A drum pump draws oil through this tube, and its oil piston runs inside it.

- Drums are up to 700 mm deep below the face of the bung. Fittings above the bung take up the top 50.5 mm of the tube, and the strainer reaches 64 mm below its foot. The strainer must reach the drum's floor.
- The tube slides in a 35.5 mm bore in the bung fitting, and a screw clamps it at any height.
- Top: screws into an M35 × 1.5 socket.
- Foot: takes a valve with an M32 × 1.5 external thread and a 29 × 1.8 mm O-ring on a 29.6 mm groove.
- The piston seals on a 30 mm bore with a 2.5 mm cord ring on a 25.8 mm groove. It goes in from the top.
- Oil at 25 bar, with surges to 50 bar.
- 3,000 a year.

The strainer must reach 700 mm below the bung, so the tube needs at least 700 + 50.5 − 64 = 686.5 mm. I make it 740 mm, which leaves 53.5 mm for adjustment.

Precision-drawn steel tube, 35 × 30 mm, has the piston's bore as it comes, if it is ordered with the inside finished to Ra 0.4 µm. Ordinary precision tube may be as rough as Ra 4 µm, which would wear the piston's ring. Only the ends are machined, and the outside is zinc plated.

The top carries the M35 thread outside, ending in a 33 mm nose. Inside, a 15° cone opens to 31.4 mm. The piston's ring stands about 30.8 mm across before it enters, so it meets the cone and not a sharp edge.

The foot has the M32 thread inside, behind a 32.4 mm seat for the valve's O-ring, with its own lead-in from 33.4 mm. Apart from the lead-ins at the very ends, the seat is the thinnest place, with a 1.3 mm wall. At 50 bar it sees 5 × 16.2 / 1.3 = 62 MPa, about a quarter of the yield stress of S235.

CAD program (FreeCAD, mm):

```python
"""Suction tube."""

import FreeCAD as App
import Part
from FreeCAD import Vector

OIL_BORE = 30
TUBE_D = 35
TUBE_L = 740
TUBE_THREAD = 32
MOUTH_L = 19


def steps(z, *lengths):
    """The (diameter, z) corners of a row of (diameter, up to z) steps that starts at z."""
    starts = [z] + [top for _, top in lengths]
    return [corner for (d, top), start in zip(lengths, starts) for corner in ((d, start), (d, top))]


def mouth(d):
    """A female thread behind the seat of an O-ring, which has a 15 degree lead-in."""
    return [(d + 1.4, 0), *steps(1.9, (d + 0.4, 5), (d, MOUTH_L))]


LEAD_IN = 2.6
outside = [*steps(0, (TUBE_D, TUBE_L - 4)), *steps(TUBE_L - 3, (TUBE_D - 2, TUBE_L))]
inside = [*mouth(TUBE_THREAD), *steps(MOUTH_L, (OIL_BORE, TUBE_L - LEAD_IN)), (OIL_BORE + 1.4, TUBE_L)]

corners = [*outside, *reversed(inside)]
points = [Vector(d / 2, 0, z) for d, z in corners]
profile = Part.Face(Part.makePolygon(points + points[:1]))
result = profile.revolve(Vector(0, 0, 0), Vector(0, 0, 1), 360)
Part.show(result)
```
